The upright plate that carries a forklift's dash and steering column needs a stiffener at each end, on its front side. With x forward and z up from the floor under the front axle, the plate's front face is at x = -77 mm and it rises to z = 1,000. It stands on a fender whose top is at z = 513 there and climbs 5.5° forward. Sideways there is room from 385 to 455 mm from the truck's middle, between a tilt cylinder and a guard post. A driver who pulls himself up by the dash loads its top edge with 600 N fore and aft, shared by two stiffeners. It lives outdoors; 400 are needed a year.

Each rib has to take 300 N at z = 1,000 down to the fender, so I want depth at the foot and little at the top. A flat 8 mm plate of S235, laser-cut and welded to plate and fender, does that without a bend.

The foot is 55 mm deep and cut to the fender's 5.5° slope. There the moment is 300 N × 0.487 m = 146 N·m, which gives 36 MPa. From z = 560 the front edge tapers to 12 mm at z = 880. Alone, that top would see 300 × 0.12 = 36 N·m and 188 MPa, still under yield, and the dash plate behind it shares the load. Above 880 the plate manages by itself. The rib has no handed feature, so one cut part serves both ends.

CAD program (build123d, mm):

```python
"""Cowl rib, at its place in x and z. Its right face is drawn at y = 0; on the truck the two ribs stand 400 to 408 from the middle."""

import math
from build123d import *

Z = Vector(0, 0, 1)
HERE = Location()


def sin(degrees):
    return math.sin(math.radians(degrees))


def tan(degrees):
    return math.tan(math.radians(degrees))


def spot(axis, u, v, w=0):
    """A point of a sketch that lies square to that axis: (u, v) is (y, z), (x, z) or (x, y)."""
    return Vector(*{"x": (w, u, v), "y": (u, w, v), "z": (u, v, w)}[axis])


def trace(points, axis="z", at=0, closed=True):
    """A wire through corners (u, v), or (u, v, radius) where they are round."""
    corners, runs = [spot(axis, *p[:2], at) for p in points], []
    for k, (p, corner) in enumerate(zip(points, corners)):
        if len(p) > 2 and p[2]:
            a, b = (corners[k - 1] - corner).normalized(), (corners[(k + 1) % len(points)] - corner).normalized()
            half = a.get_angle(b) / 2
            runs.append([corner + a * p[2] / tan(half), corner + (a + b).normalized() * (p[2] / sin(half) - p[2]), corner + b * p[2] / tan(half)])
        else:
            runs.append([corner])
    edges = []
    for run, following in zip(runs, runs[1:] + runs[:1] * closed):
        edges += [Edge.make_three_point_arc(*run)] if len(run) > 1 else []
        edges += [Edge.make_line(run[-1], following[0])] if (run[-1] - following[0]).length > 1e-6 else []
    return Wire(edges)


def prism(points, axis, a, b, mode=Mode.ADD, at=HERE):
    """Extrudes an outline along an axis, from a to b."""
    extrude(at * Face(trace(points, axis, a)), amount=b - a, dir=way(at, spot(axis, 0, 0, 1)), mode=mode)


def way(place, direction=Z):
    return (place * Pos(direction)).position - place.position


RAKE = 5.5  # slope of the fender's top, in degrees
FENDER_KNEE = (-200, 501)
COWL_X = -82
COWL_T = 5


def fender_top(x):
    return FENDER_KNEE[1] + (x - FENDER_KNEE[0]) * tan(RAKE)


front = COWL_X + COWL_T
with BuildPart() as rib:
    prism([(front, fender_top(front)), (front + 55, fender_top(front + 55)), (front + 55, 560), (front + 12, 880), (front, 880)], "y", 0, 8)

result = rib.part
```
